The frame of a microphone shock mount surrounds a floating cradle, anchors its two elastic loops and tilts on a stand fitting; 100,000 are needed a year, for dry and humid rooms. Measured from the cradle's axis, the cradle reaches a radius of 29.4 mm and needs 5 mm of free swing, each loop of 3 mm cord (2.6 mm when stretched, pulling 2 N) turns round one point on each of the four diagonals, at radii of 48.6 and 46.4 mm, and the frame may be 120 mm wide. An M5 pivot bolt lies 83.5 mm below that axis, parallel to the frame's plane, in a fork 6.2 mm wide with its floor 10.5 mm from the bolt and cheeks rounded to 9 mm; the frame must tilt 90 degrees each way, be held by friction when the cheeks close, and take 40 N at its side edge square to its plane, or 30 N sideways.

The grabs load a slim neck and tongue, so the material is PA6-GF30, injection moulded. The mould parts at mid-depth, with 1 degree of draft each way. The rail is 4.5 mm wide and 10.5 mm deep, and dips in to 39 mm on the diagonals, which leaves 9.6 mm round the cradle.

In each dip stands a cleat, open so that a closed loop can be stretched over it. Its post is 12.4 by 4 mm with rounded edges, and 7.2 mm long between rail and cap. The cap overhangs by about 2.5 mm and keeps the cord on.

The tongue is 5.5 mm thick and drafted, so flat 13 mm pads, 6 mm across both, give the cheeks parallel faces. Its end is rounded to 7.5 mm and clears the fork's floor by 3 mm. Flats on its shoulder meet that floor at 110 degrees. Sideways, 30 N × 77 mm gives 32 MPa just above the pads, and 30 N × 71.5 mm gives 40 MPa at the tongue's root, which is only 11.3 mm deep. The 40 N load is the weak case: the tongue's root and the neck's inner corners may yield locally in moist nylon.

The model, in CadQuery:

```python
"""Frame."""

import cadquery as cq
from math import acos, atan2, cos, degrees, hypot, radians, sin, sqrt, tan

DRAFT = 1
ROOT_R = 0.4
FRAME_R, RAIL_W, RAIL_DEPTH, RAIL_EDGE = 52, 4.5, 10.5, 0.7
DIAGONALS = (-45, 45, 135, 225)
DIP_AT, DIP_R, DIP_W = 58, 15, 4
NECK_W, NECK_END, NECK_RAIL, NECK_CORNER_R = 19, 70, 4, 1.5
CORNER_R, SHOULDER_R, HEEL_R, INNER_CORNER_R = 4, 5, 2.5, 1
POST_W, POST_T, POST_EDGE = 12.4, 4, 1
CAP_AT, CAP_W, CAP_DEPTH, CAP_TIP, CAP_T, CAP_CORNER, CAP_EDGE = 50.2, 17.5, 9, 1.2, 2.2, 0.6, 0.4
MARK_D, MARK_DEPTH = 2.5, 0.25
MARKS = ((23.5, 43.5), (43.5, 23.5), (43.5, -23.5), (23.5, -43.5), (8.5, -49.5), (7.2, -67.8))
PIVOT_AT, TONGUE_T, TONGUE_SHOULDER, TONGUE_BLEND = 83.5, 5.5, 10, 1.5
TONGUE_R, STOP_LAND = 7.5, 1.5  # the tongue's round end, and the flats that end the tilt
PAD_D, PAD_SPAN = 13, 6  # the flat friction pads that the cheeks squeeze
FORK_DEPTH = 10.5
PIVOT_HOLE = 5.3
TILT_LIMIT = 180 - degrees(atan2(TONGUE_R, TONGUE_SHOULDER) + acos(FORK_DEPTH / hypot(TONGUE_R, TONGUE_SHOULDER)))


def slope(angle):
    return tan(radians(angle))


def drafted(outline, height, angle=DRAFT):
    """A prism that narrows by the draft as it rises; outline(d) is its profile, moved in by d."""
    foot = outline(0).val()
    top = outline(height * slope(angle)).val().translate(cq.Vector(0, 0, height))
    return cq.Workplane(obj=cq.Solid.makeLoft([foot, top], True))


def frame_outline(shrink, inset, dip, neck, corner, shoulder, heel, tongue=False):
    """The outer or the inner edge of the rail."""
    ring, hollow = FRAME_R - inset - shrink, DIP_R + dip + shrink
    side, end = NECK_W / 2 - neck - shrink, NECK_END - neck - shrink
    corner, shoulder, heel = corner - shrink, shoulder + shrink, heel - shrink

    # Where the neck's shoulder meets the neck and the ring
    neck_top = -sqrt((ring + shoulder) ** 2 - (side + shoulder) ** 2)
    part = ring / (ring + shoulder)
    joint_x, joint_y = (side + shoulder) * part, neck_top * part

    # Where a dip's rounded corner meets the ring and the dip, seen along the diagonal
    reach = ring - corner
    swing = acos((reach**2 + DIP_AT**2 - (hollow + corner) ** 2) / (2 * reach * DIP_AT))
    rim_x, rim_y = ring * cos(swing), ring * sin(swing)
    part = hollow / (hollow + corner)
    dip_x, dip_y = DIP_AT + (reach * cos(swing) - DIP_AT) * part, reach * sin(swing) * part

    # The tongue's half width and the blend at its root
    half, blend = TONGUE_T / 2 - shrink, TONGUE_BLEND + shrink
    tip = -PIVOT_AT - 2 * TONGUE_R

    edge = cq.Workplane("XY")
    if tongue:
        edge = (
            edge.moveTo(-half, tip)
            .lineTo(half, tip)
            .lineTo(half, -end - blend)
            .tangentArcPoint((half + blend, -end), relative=False)
        )
    else:
        edge = edge.moveTo(heel - side, -end)
    edge = (
        edge.lineTo(side - heel, -end)
        .tangentArcPoint((side, heel - end), relative=False)
        .lineTo(side, neck_top)
        .tangentArcPoint((joint_x, joint_y), relative=False)
    )
    for diagonal in DIAGONALS:
        c, s = cos(radians(diagonal)), sin(radians(diagonal))
        for x, y in ((rim_x, -rim_y), (dip_x, -dip_y), (dip_x, dip_y), (rim_x, rim_y)):
            edge = edge.tangentArcPoint((x * c - y * s, x * s + y * c), relative=False)
    edge = (
        edge.tangentArcPoint((-joint_x, joint_y), relative=False)
        .tangentArcPoint((-side, neck_top), relative=False)
        .lineTo(-side, heel - end)
        .tangentArcPoint((heel - side, -end), relative=False)
    )
    if tongue:
        edge = edge.lineTo(-half - blend, -end).tangentArcPoint((-half, -end - blend), relative=False)
    return edge.close()


def cap_outline(shrink):
    """The crowned cap with its rounded corners."""
    rise = CAP_T - CAP_TIP
    crown = ((CAP_W / 2) ** 2 + rise**2) / (2 * rise)
    middle = CAP_AT + CAP_T - crown
    back, side = CAP_AT + shrink, CAP_W / 2 - shrink
    y = CAP_W / 2 - CAP_CORNER
    back_x, front_x = CAP_AT + CAP_CORNER, middle + sqrt((crown - CAP_CORNER) ** 2 - y**2)
    part = (crown - shrink) / (crown - CAP_CORNER)
    joint_x, joint_y = middle + (front_x - middle) * part, y * part
    return (
        cq.Workplane("XY")
        .moveTo(back, y)
        .lineTo(back, -y)
        .tangentArcPoint((back_x, -side), relative=False)
        .lineTo(front_x, -side)
        .tangentArcPoint((joint_x, -joint_y), relative=False)
        .tangentArcPoint((joint_x, joint_y), relative=False)
        .tangentArcPoint((front_x, side), relative=False)
        .lineTo(back_x, side)
        .tangentArcPoint((back, y), relative=False)
        .close()
    )


def cleat():
    """A post under a crowned cap, standing along x."""
    cap = drafted(cap_outline, CAP_DEPTH / 2).faces(">Z").edges().fillet(CAP_EDGE)
    cap = cap.mirror("XY", union=True)
    root = DIP_AT - DIP_R - DIP_W / 4
    post = (
        cq.Workplane("YZ", origin=(root, 0, 0))
        .rect(POST_W, POST_T)
        .extrude(CAP_AT + CAP_TIP / 2 - root)
        .edges("|X")
        .fillet(POST_EDGE)
    )
    return cap.union(post)


def frame_flank():
    """The frame's front half from the side: the rail's face sweeps up to the tongue's shoulder."""
    lean = radians(TILT_LIMIT - 90)
    shoulder = (TONGUE_SHOULDER - PIVOT_AT, TONGUE_R)
    land = (shoulder[0] + STOP_LAND * cos(lean), shoulder[1] - STOP_LAND * sin(lean))
    root = (-NECK_END - ROOT_R, RAIL_DEPTH / 2)
    return (
        cq.Workplane("YZ")
        .moveTo(-PIVOT_AT - TONGUE_R, 0)
        .lineTo(2 * FRAME_R, 0)
        .lineTo(2 * FRAME_R, RAIL_DEPTH / 2)
        .lineTo(*root)
        .tangentArcPoint(land, relative=False)
        .lineTo(*shoulder)
        .lineTo(-PIVOT_AT, TONGUE_R)
        .tangentArcPoint((-PIVOT_AT - TONGUE_R, 0), relative=False)
        .close()
        .extrude(2 * FRAME_R, both=True)
    )


def outer(shrink):
    return frame_outline(shrink, 0, 0, 0, CORNER_R, HEEL_R, HEEL_R, tongue=True)


def inner(shrink):
    return frame_outline(shrink, RAIL_W, DIP_W, NECK_RAIL, INNER_CORNER_R, SHOULDER_R, NECK_CORNER_R)


frame = drafted(outer, TONGUE_R + 1).cut(drafted(inner, TONGUE_R + 1, -DRAFT))
frame = frame.intersect(frame_flank())

# Round the rim of the front
front = [e for f in frame.faces().vals() if f.normalAt().z > slope(2 * DRAFT) for e in f.Edges()]
rim = [e for e in front if sum(e.isSame(other) for other in front) == 1 and e.Center().z > RAIL_EDGE]
frame = frame.newObject(rim).fillet(RAIL_EDGE)
frame = frame.mirror("XY", union=True)

tee = cleat()
for diagonal in DIAGONALS:
    frame = frame.union(tee.rotate((0, 0, 0), (0, 0, 1), diagonal))

# Friction pads and pivot hole
pads = cq.Workplane("YZ", origin=(-PAD_SPAN / 2, -PIVOT_AT, 0)).circle(PAD_D / 2).extrude(PAD_SPAN)
pivot = cq.Workplane("YZ", origin=(-PAD_SPAN / 2, -PIVOT_AT, 0)).circle(PIVOT_HOLE / 2).extrude(PAD_SPAN)
frame = frame.union(pads).cut(pivot)

# Ejector marks
marks = (
    cq.Workplane("XY", origin=(0, 0, RAIL_DEPTH / 2))
    .pushPoints([(side * x, y) for x, y in MARKS for side in (1, -1)])
    .circle(MARK_D / 2)
    .extrude(-MARK_DEPTH)
)
frame = frame.cut(marks)

result = frame
```
